- Front half of a cover that keeps dust and fingers off a controller's electronics. Datum: deck face at the cover's middle; x to the inlet, y to the back, z up.
- It joins a back half for good. That half's 1 mm thick edge is at y = 1.55; its outside is 100 mm long and reaches z = 87.2, with corners of about 4 mm. It is open below.
- A bracket inside is 97.4 mm long, reaches forward to y = -12 and has an M4 thread in each end at y = -2.5, z = 79.5. A terminal board reaches y = -12.5.
- A cable plug, 39.2 × 12.5 mm, centred on x = y = 0, must stand out at the top; its face is at z = 88.5.
- A trimmer is set with a screwdriver from the inlet end, at y = -2.5, z = 45.
- The next unit's share of the panel begins at y = -22.5.
- The cover lifts off upward for service.
- 1,500 a year, indoors. Our press takes only shallow draws.

Drawn from the front, this half is a tray only 17.45 mm deep, which suits a press limited to shallow draws. I use 1 mm 3003 aluminium: it draws well for a half-hard sheet, though the corners need a trial, and it matches the back half's edge for a laser-welded seam. Black paint finishes it.

- **Seam:** the edge stops at y = 1.45, 0.1 mm short of the other half.
- **Corners:** about 4 mm outside and 3 mm inside, three times the sheet's thickness, which helps the metal to flow round them.
- **Room:** the front's inner face is at y = -15, 2.5 mm clear of the terminal board. The ends clear the bracket by 0.3 mm each.
- **Plug:** a notch in the top, 40 mm long and 8.1 mm deep from the seam, leaves 0.4 mm round the plug.
- **Holes:** 4.5 mm in each end for the M4 screws, and 4 mm at the inlet end for the trimmer. They are pierced after drawing, which would pull them out of round.
- **Foot:** it ends 0.6 mm above the deck, so the cover hangs on its screws.

The part in FreeCAD (millimetres):

```python
"""Cover front."""

import FreeCAD as App
import Part
from FreeCAD import Vector

M4 = (4, 0.7)
CLEAR = {M4: 4.5}
COVER_L = 100
COVER_TOP = 87.2
COVER_GAP = 0.6
COVER_R = 4
COVER_W, COVER_T = 32, 1
COVER_SCREW_Y, COVER_SCREW_Z = -2.5, 79.5
SEAM_Y, WELD_GAP = 1.5, 0.1
D_L = 39.2
D_W = 12.5
WINDOW_PLAY = 0.8
ZERO_Y, ZERO_Z, ZERO_D = -2.5, 45, 4


def rounded_box(length, width, z_low, z_high, radius):
    """A box centred on the Z axis, with its upright edges rounded."""
    height = z_high - z_low
    box = Part.makeBox(length, width, height, Vector(-length / 2, -width / 2, z_low))
    upright = [e for e in box.Edges if e.BoundBox.ZLength > height / 2]
    return box.makeFillet(radius, upright)


def cover_form(inset):
    """The cover's outside, or with an inset its inside."""
    top = COVER_TOP - inset
    form = rounded_box(
        COVER_L - 2 * inset, COVER_W - 2 * inset, COVER_GAP, top, COVER_R - inset
    )
    top_edges = [e for e in form.Edges if e.CenterOfMass.z > top - 0.01]
    return form.makeFillet(COVER_R - inset - 0.1, top_edges)


outside, inside = cover_form(0), cover_form(COVER_T)
cover = outside.cut(inside)

window = rounded_box(
    D_L + WINDOW_PLAY, D_W + WINDOW_PLAY, COVER_TOP - COVER_T, COVER_TOP, 1
)
cover = cover.cut(window)

# The screw holes go through both ends, the zero hole through one
screw_holes = Part.makeCylinder(
    CLEAR[M4] / 2,
    COVER_L + 2,
    Vector(-COVER_L / 2 - 1, COVER_SCREW_Y, COVER_SCREW_Z),
    Vector(1, 0, 0),
)
zero_hole = Part.makeCylinder(
    ZERO_D / 2, COVER_R, Vector(COVER_L / 2, ZERO_Y, ZERO_Z), Vector(-1, 0, 0)
)
cover = cover.cut(screw_holes).cut(zero_hole)

# Take away all behind the seam
back = Part.makeBox(
    COVER_L + 2,
    COVER_W,
    COVER_TOP + 2,
    Vector(-COVER_L / 2 - 1, SEAM_Y - WELD_GAP / 2, -1),
)
result = cover.cut(back)
Part.show(result)
```
